The shaft of a direct-drive servo motor turns at up to 3600 rpm, both ways, with 3.8 N m at peak, 196 N across its end at -17.5 mm and 68 N along it. Zero is the mounting face, rearward positive. The customer's coupling needs 14 h6 from the tip at -30 to -5 mm, a 5 x 5 x 20 key centred at -17.5 and an M4 thread 15 deep. A seal lip runs on 15 mm at about 3 mm. Bearings sit at 6 to 17 mm (bore 15, held by a 1 mm circlip in front) and 91.5 to 99.5 mm (bore 12). The rotor core has a 16.01 mm bore with a tab 2.9 mm wide, reaching in to 7.15 mm radius; with a 2 mm plate at each end it fills 27 to 81 mm. A sensor hub of 8 mm bore sits on the last 7 mm before the shaft's end at 111.5 mm and has two M3 set screws at 108 mm, 90 degrees apart. 30,000 a year.

Everything must slide on from its own end, so the diameters fall both ways from a 19 mm collar between 17 and 27 mm. Forward come 15 and 14 mm, rearward 16.04, 15, 12 and 8. The collar is the stop for front bearing and rotor alike.

C45 is turned from bar, milled, induction-hardened where the seal runs, and ground on all seats in one holding, so that they run true to each other. That takes a 60-degree centre in both ends. On the plain edge of an M4 hole a centre can't run true, so the hole opens with a 60-degree countersink, 6 mm across at the tip. It narrows to the thread's 4 mm within 1.7 mm, and the thread still reaches 15 mm in from the tip.

Strength isn't critical. Bending under the front bearing is 196 N x 29 mm / 332 mm³ = 17 MPa. Peak torque gives about 15 MPa on the 11 mm circle left beneath the keyway.

The 16.04 mm seat grips the core by 0.03 mm, which carries the torque without play. A groove 3 mm wide, open to the rear, takes the tab. The circlip's groove is 14.3 mm across. A flat 0.5 mm deep at the rear end receives one set screw, which then can't slip round; the other presses on the round.

CAD program (CadQuery, mm):

```python
"""Shaft."""

from math import radians, tan
import cadquery as cq

LEAD_IN = 0.5
FRONT_BEARING, FRONT_BEARING_Y = (15, 35, 11, 21.4, 6), 6  # 6202, the fixed one
REAR_BEARING, REAR_BEARING_Y = (12, 28, 8, 17.1, 4.8), 91.5  # 6001, sliding
RETAINER_Y = FRONT_BEARING_Y + FRONT_BEARING[2]
SHAFT_D, TIP_Y, STEP_Y, TIP_CHAMFER = 13.995, -30, -5, 1
TIP_THREAD, TIP_DRILL = 15, 17
KEY_W, KEY_L, KEYWAY_W, KEYWAY_DEPTH, KEY_Y = 5, 20, 4.97, 3, -17.5
BEARING_GRIP = 0.006
PLATE_GRIP = 0.04
CORE_GROOVE_W = 3
CORE_GROOVE_R = 7
CLIP_GROOVE_D = 14.3
CLIP_GROOVE_W = 1.1
COLLAR_D, CORE_BORE, NECK_D = 19, 16, 15
STUB_D, STUB_Y, END_Y, FLAT_DEPTH, FLAT_L = 8, 100, 111.5, 0.5, 7  # encoder end
SHEET, SHEETS, STACK_Y = 0.5, 100, 29
STACK_L = SHEET * SHEETS
PLATE_T = 2


def slope(length, angle):
    return length * tan(radians(angle))


def turned(corners):
    """Half a section through the axis, as (radius, z), revolved."""
    return cq.Workplane("XZ").polyline(corners).close().revolve(360, (0, 0, 0), (0, 1, 0))


def tapped_hole(thread, pitch, thread_depth, drill_depth):
    """A blind tapped hole with its drill point; the mouth is at the origin, and it runs to -z."""
    core = (thread - pitch) / 2
    return turned([(0, 1), (thread / 2, 1), (thread / 2, -thread_depth), (core, -thread_depth), (core, -drill_depth), (0, -drill_depth - slope(core, 20))])


FRONT_SEAT_D, REAR_SEAT_D, CORE_SEAT_D = FRONT_BEARING[0] + BEARING_GRIP, REAR_BEARING[0] + BEARING_GRIP, CORE_BORE + PLATE_GRIP
STUB_SEAT_D = STUB_D - 0.02
COLLAR_END_Y, NECK_Y = STACK_Y - PLATE_T, STACK_Y + STACK_L + PLATE_T + 1
FRONT_STEPS = [(SHAFT_D, TIP_Y, STEP_Y, TIP_CHAMFER), (FRONT_SEAT_D, STEP_Y, RETAINER_Y, 0.6), (COLLAR_D, RETAINER_Y, COLLAR_END_Y, 0.3)]
REAR_STEPS = [(STUB_SEAT_D, END_Y, STUB_Y, LEAD_IN), (REAR_SEAT_D, STUB_Y, REAR_BEARING_Y, LEAD_IN), (NECK_D, REAR_BEARING_Y, NECK_Y, 0.3), (CORE_SEAT_D, NECK_Y, COLLAR_END_Y, 0.6)]
CENTRE_HOLE_D, TIP_CENTRE_D = 2.5, 6  # 60-degree centres in the rear end and the tip, for grinding


def stepped(steps):
    """The contour over such steps, as (radius, z); a chamfer that is higher than its step takes all of it."""
    points = []
    for d, start, end, edge in steps:
        if points and edge >= d / 2 - points[-1][0]:
            edge = d / 2 - points[-1][0]
        else:
            points.append((d / 2 - edge, start))
        points += [(d / 2, start + edge * (1 if end > start else -1)), (d / 2, end)]
    return points


shaft = turned([(0, TIP_Y), *stepped(FRONT_STEPS), *reversed(stepped(REAR_STEPS)), (0, END_Y)])

clip_groove = (
    cq.Workplane("XY", origin=(0, 0, FRONT_BEARING_Y))
    .circle(COLLAR_D / 2)
    .circle(CLIP_GROOVE_D / 2)
    .extrude(-CLIP_GROOVE_W)
)
shaft = shaft.cut(clip_groove)

tip_hole = tapped_hole(4, 0.7, TIP_THREAD, TIP_DRILL).rotate((0, 0, 0), (1, 0, 0), 180).translate((0, 0, TIP_Y))
tip_centre = turned([(0, TIP_Y), (TIP_CENTRE_D / 2, TIP_Y), (0, TIP_Y + slope(TIP_CENTRE_D / 2, 60))])
end_centre = turned([(0, END_Y), (CENTRE_HOLE_D / 2, END_Y), (0, END_Y - slope(CENTRE_HOLE_D / 2, 60))])
shaft = shaft.cut(tip_hole).cut(tip_centre).cut(end_centre)

keyway = (
    cq.Workplane("YZ", origin=(SHAFT_D / 2 - KEYWAY_DEPTH, 0, KEY_Y))
    .slot2D(KEY_L, KEYWAY_W, 90)
    .extrude(KEY_W)
)
shaft = shaft.cut(keyway)

# groove for the rotor core's tab, open to the rear
core_groove = (
    cq.Workplane("YZ", origin=(CORE_GROOVE_R, 0, REAR_BEARING_Y))
    .slot2D(2 * (REAR_BEARING_Y - STACK_Y) + CORE_GROOVE_W, CORE_GROOVE_W, 90)
    .extrude(CORE_GROOVE_W)
)
shaft = shaft.cut(core_groove)

# flat for one of the sensor hub's two set screws
flat = (
    cq.Workplane("XY", origin=(STUB_D / 2 - FLAT_DEPTH, 0, END_Y - FLAT_L))
    .box(STUB_D, STUB_D, FLAT_L, centered=(False, True, False))
)
shaft = shaft.cut(flat)

result = shaft
```
